- Hollow motor shaft of a robot joint, 3,000 rpm, 2.8 N m peak.
- z is measured from the joint's output face.
- Inside turns a cable tube, 19 mm outside.
- From the output end: lip seal for 25 mm at z = 11 to 15; wave generator at 35 to 46, its 28 mm bore with two flats 26.04 mm apart; lip seal for 30 mm at 48 to 52; ball bearings 30 x 42 x 7 at 53 and 93; rotor, 38 mm bore, at 65 to 88; brake disc, bored like the wave generator, at 112.5 to 115.5; encoder ring, 25 mm bore, at 118 to 123.5.
- Thrust up to 214 N toward the encoder. The front bearing's outer ring is fixed, the rear one slides.
- Grease between the seals, dry elsewhere.
- 450 a year.

Torque hardly loads this shaft: even across the flats it sees about 1 MPa. Seal tracks and bearing seats decide, so it is 42CrMo4, turned, its flats milled, its gear end hardened, and journals and seal tracks ground.

The 20 mm bore clears the cable tube by 0.5 mm. Diameters step up from both ends to the rotor's seat. The rotor slides on from the output end and is glued against a 41 mm collar. Each bearing is pressed on from its own end against a 33 mm shoulder.

The thrust pulls the shaft away from the front bearing's shoulder, so the fit alone holds it. The journals are therefore 30.01 mm, held to js5, which keeps at least 0.005 mm of interference on a nominal bore.

The wave generator sits 0.02 mm tight on 28.02 mm, with a circlip groove in front of it. Two flats, 26 mm apart, drive it, and a second pair drives the brake disc.

The model, in build123d:

```python
"""Large motor shaft."""

import math
from build123d import *

SLIP = 0.04
JOURNAL_OVER = 0.01
CAM_OVER = 0.02
LEAD_IN = 0.5
SHEET = 1.52
THICK_SHEET = 3.04
BOARD = 1.6
BAND_SQUEEZE = 0.5
SEAM_FOAM_W = 2.6
CAP_SLANT = 6
LIP_H = 3
PILLAR_LOW = 18
PILLAR_SHORT = 8
SLEEVE_FLANGE = 4
BEND_R = 3.5
MOTOR_LEAD_ANGLE = 96
BRAKE_LEAD_ANGLE = 36
RING_DISC, RING_HUB, RING_NOSE = 2, 5.5, 6  # heights on an encoder ring
MOTOR_READER_H = 3.5
READER_GAP = 0.5
SLEEVE_RELIEF = 0.4


class Large:
    """Base, shoulder and elbow. z runs from the output face to the cap, x along the neck."""
    name = "Large"
    r, belly, length, top, cap_edge, seam = 59.5, 61.5, 132, 169, 12, 4
    neck_z, neck_x, blend = 69, 82, 8
    # the inside of the housing
    mouth, room, ledge, neck_wall, neck_plate, neck_floor, window = 111, 112, (55, 63), 4.5, 11, 38, (52, 65, 109)
    # faces that couple
    pilot, pilot_h, dowel = 70, 3, 4
    circle, count, phase, screw, coupling_length, ledge_length, ledge_hole = 102, 10, 18, 4, 35, 20, 4.5
    link_circle, link_count, link_screw, link_length = 84, 8, 5, 20
    hold_angle, hold_screw, hold_length, lug_dowel = -8, 3, 25, (5, 14)
    # output flange and cable tube
    hub, flange, rim_pilot, grease_r = 110.4, 10, 12, 24
    tube, tube_seat, tube_bore, tube_fit = 19, 18, 15, 0.06
    tube_bearing_name, tube_bearing = "ball bearing 6703-2Z 17 x 23 x 4", (17, 23, 4)
    # strain wave gear and crossed roller bearing
    gear_size, gear, hat, cup, cam = 25, 110, 14, (61, 62.4), (35, 46)
    race, outer_top, inner, spline, spline_top = 88, 27, (66, 15, 33), 85, 47
    spline_circle, spline_count, spline_length, spline_thread, puller_circle = 77, 16, 30, 10.5, 38
    rim_ring, spline_ring = (91, 1), (68, 1)  # bore and cord of the O-rings round the grease
    # gear plate, sleeve, motor and shaft
    sleeve, lug_z, notch, sleeve_screw_angle = 92, 43, (12, 1.5, 3.5), 133.5
    stator, air_gap, stack, end_turns, rotor_seat, shrink_fit = 85, (52, 53.4), (65, 88), 4, 38, 0.1
    bearing_name, bearing, bearing_z, back, lead_hole = "ball bearing 6806-2Z C3 30 x 42 x 7", (30, 42, 7), 53, (93, 103), 7
    shaft_bore, shaft_end, shaft_drive, shaft_flats, shoulder, clip = 20, 25, 28, 26, 33, (23.9, 1.2, 31)
    seal_section, seal_w = 3.5, 4
    # brake, encoders and board
    brake, brake_h, brake_ear, pillar_r, cap_pillar, encoder = 67, 14.5, 3, 38, 16, 49
    board_r, board_flat, board_hole, grommet, bundle = 48, 45, 12, 10, 4.7
    plugs = {"J1": (38, 13), "J2": (38, 159), "J3": (40, MOTOR_LEAD_ANGLE), "J4": (43, BRAKE_LEAD_ANGLE), "J5": (43, 227), "J6": (43, 253),
             "J7": (35, -11), "J8": (38, 135)}
    plug_h = {"J1": 9, "J2": 9, "J3": 16.5, "J7": 16.5, "J8": 16.5}
    leads = {"motor": 95, "brake": 60, "motor encoder": 60, "output encoder": 55, "J1": 55, "J2": 50, "J7": 65, "J8": 51}  # free lengths
    lead_pitch, rated, peak = 2.1, 140, 204  # the gear's limits on mean and on repeated torque; the motor gives 142 through it, at 75 %
    motor, motor_wire, motor_amps, brake_torque, brake_amps = "1.9 Nm 600 W", "AWG16 PTFE", 11.5, 2, 0.2
    grams = dict(flexspline=135, spline=270, cam=170, outer=330, inner=330, stator=520, rotor=170, bearing=12, tube_bearing=2, brake=260, disc=40, ring=18)


class Small:
    """The three wrist joints, in the same frame."""
    name = "Small"
    r, belly, length, top, cap_edge, seam = 39.5, 42.5, 104, 129, 8, 3
    neck_z, neck_x, blend = 59, 58, 12
    # the inside of the housing
    mouth, room, ledge, neck_wall, neck_plate, neck_floor, window = 71, 72, (43, 49), 4.2, 9, 27, (34, 51, 84)
    # faces that couple
    pilot, pilot_h, dowel = 40, 2.5, 3
    circle, count, phase, screw, coupling_length, ledge_length, ledge_hole = 64, 8, 0, 3, 30, 16, 3.6
    link_circle, link_count, link_screw, link_length = 50, 6, 4, 16
    hold_angle, hold_screw, hold_length, lug_dowel = 10, 2.5, 20, (4, 10)
    # output flange and cable tube
    hub, flange, rim_pilot, grease_r = 70.6, 7, 8.6, 13.5
    tube, tube_seat, tube_bore, tube_fit = 10.5, 10, 8, 0.04
    tube_bearing_name, tube_bearing = "ball bearing 6700-2Z 10 x 15 x 4", (10, 15, 4)
    # strain wave gear and crossed roller bearing
    gear_size, gear, hat, cup, cam = 14, 70, 10.2, (34.8, 35.6), (27.5, 34.5)
    race, outer_top, inner, spline, spline_top = 53, 22, (37, 11, 26), 50, 35.5
    spline_circle, spline_count, spline_length, spline_thread, puller_circle = 44, 8, 20, 6, 21
    rim_ring, spline_ring = (56, 1), (38, 0.6)  # bore and cord of the O-rings round the grease
    # gear plate, sleeve, motor and shaft
    sleeve, lug_z, notch, sleeve_screw_angle = 57, 33, (8, -5, -1), 147.5
    stator, air_gap, stack, end_turns, rotor_seat, shrink_fit = 50, (30, 31), (50, 58), 4, 22, 0.08
    bearing_name, bearing, bearing_z, back, lead_hole = "ball bearing 6803-2Z C3 17 x 26 x 5", (17, 26, 5), 40, (63, 70.5), 5
    shaft_bore, shaft_end, shaft_drive, shaft_flats, shoulder, clip = 11.5, 14, 16, 14.6, 19.5, (13.4, 1, 18)
    seal_section, seal_w = 3, 3
    # brake, encoders and board
    brake, brake_h, brake_ear, pillar_r, cap_pillar, encoder = 36.5, 13, 1.5, 21.5, 12, 32
    board_r, board_flat, board_hole, grommet, bundle = 31.5, 27, 10, 8, 4
    plugs = {"J1": (21, -3), "J2": (25, 142), "J3": (25.5, MOTOR_LEAD_ANGLE), "J4": (26.5, BRAKE_LEAD_ANGLE), "J5": (26.5, 224), "J6": (26.5, 256)}
    plug_h = {"J1": 9, "J2": 9, "J3": 9.8}
    leads = {"motor": 76, "brake": 60, "motor encoder": 50, "output encoder": 45, "J1": 47, "J2": 35}  # free lengths
    lead_pitch, rated, peak = 1.2, 14, 28
    motor, motor_wire, motor_amps, brake_torque, brake_amps = "0.3 Nm 95 W", "AWG22 PTFE", 2.5, 0.3, 0.1
    grams = dict(flexspline=48, spline=65, cam=35, outer=140, inner=120, stator=70, rotor=20, bearing=4, tube_bearing=1, brake=75, disc=10, ring=8)


for size in (Large, Small):  # heights that follow from the sizes above
    size.recess = 1
    size.lip_seat = size.room / 2 + 1.2
    size.lip_z = size.length - LIP_H - math.ceil(size.r * math.tan(math.radians(CAP_SLANT)))
    size.band_w = size.seam - BAND_SQUEEZE
    size.seal_z = size.flange + 1
    size.wall_top = size.bearing_z + size.bearing[2]
    size.lug_top = size.ledge[0] - SLEEVE_FLANGE
    size.deck = size.lug_top + size.pilot_h
    size.register = size.stator + 1
    size.dowel_depth = (size.lug_dowel[1] - SLEEVE_FLANGE) / 2
    size.encoder_z = size.back[1] + size.brake_ear + PILLAR_LOW
    size.ring_z = size.encoder_z - MOTOR_READER_H - READER_GAP - RING_DISC
    size.encoder_top = size.encoder_z + THICK_SHEET
    size.board_z = size.encoder_top + PILLAR_SHORT
    size.guard_z = size.board_z + BOARD + PILLAR_SHORT
    size.cap_seat = size.guard_z + SHEET + size.cap_pillar
    size.tube_z = (size.recess + 1, size.encoder_z + size.tube_bearing[2] + RING_NOSE)
    size.barrel_r = (size.sleeve - SLEEVE_RELIEF) / 2
    size.foam_r = size.hub / 2 + SEAM_FOAM_W
    size.reader_r = size.encoder / 2 + 1
    size.back_h = size.back[1] - size.back[0]
    size.encoder_plate_r = size.sleeve / 2 - 1
    size.bend_x = size.encoder_plate_r - THICK_SHEET - BEND_R
UP = (Align.CENTER, Align.CENTER, Align.MIN)


def section(*corners):
    """A half section through corners (r, z); a third number chamfers that corner."""
    points = []
    for before, here, after in zip(corners[-1:] + corners[:-1], corners, corners[1:] + corners[:1]):
        p = Vector(here[:2])
        points += [p + (Vector(q[:2]) - p).normalized() * here[2] for q in (before, after)] if len(here) > 2 else [p]
    return Face(Wire.make_polygon(points))


def shaft_journals(s):
    return (s.cam[1], s.wall_top), (s.back[0], s.back[0] + s.bearing[2] + 0.5)


def shaft_flats(s):
    """The two lengths whose flats drive the wave generator and the brake disc."""
    return s.cam, (s.back[1], s.ring_z)


def shaft_section(s, stock=0):
    (front, wall), (plate, back) = shaft_journals(s)
    bore, end, drive, journal = s.shaft_bore / 2, (s.shaft_end - SLIP) / 2, (s.shaft_drive - SLIP) / 2, (s.bearing[0] + JOURNAL_OVER) / 2 + stock
    cam = (s.shaft_drive + CAM_OVER) / 2 + stock
    root, clip, shoulder, seat = s.clip[0] / 2, s.cam[0] - s.clip[1] - 0.1, s.shoulder / 2, (s.rotor_seat - SLIP) / 2
    return section((bore, s.seal_z), (end + stock, s.seal_z, LEAD_IN), (end + stock, clip), (root, clip), (root, s.cam[0]),
                   (cam, s.cam[0], 0.3), (cam, front),
                   (journal, front, 0.2), (journal, wall), (shoulder, wall), (shoulder, wall + 2), (seat, wall + 2, LEAD_IN), (seat, s.stack[1]),
                   (seat + 1.5, s.stack[1]), (seat + 1.5, s.stack[1] + 2), (shoulder, s.stack[1] + 2), (shoulder, plate), (journal, plate), (journal, back, 0.3),
                   (drive, back), (drive, s.ring_z, 0.3), (end, s.ring_z), (end, s.ring_z + RING_HUB, 0.3), (bore, s.ring_z + RING_HUB))


s = Large

with BuildPart() as part:
    revolve(Plane.XZ * shaft_section(s), Axis.Z)
    for low, high in shaft_flats(s):
        with Locations(*[(0, way * (s.shaft_flats / 2 + 2), low) for way in (-1, 1)]):
            Box(s.shaft_drive, 4, high - low, align=UP, mode=Mode.SUBTRACT)

result = part.part
```
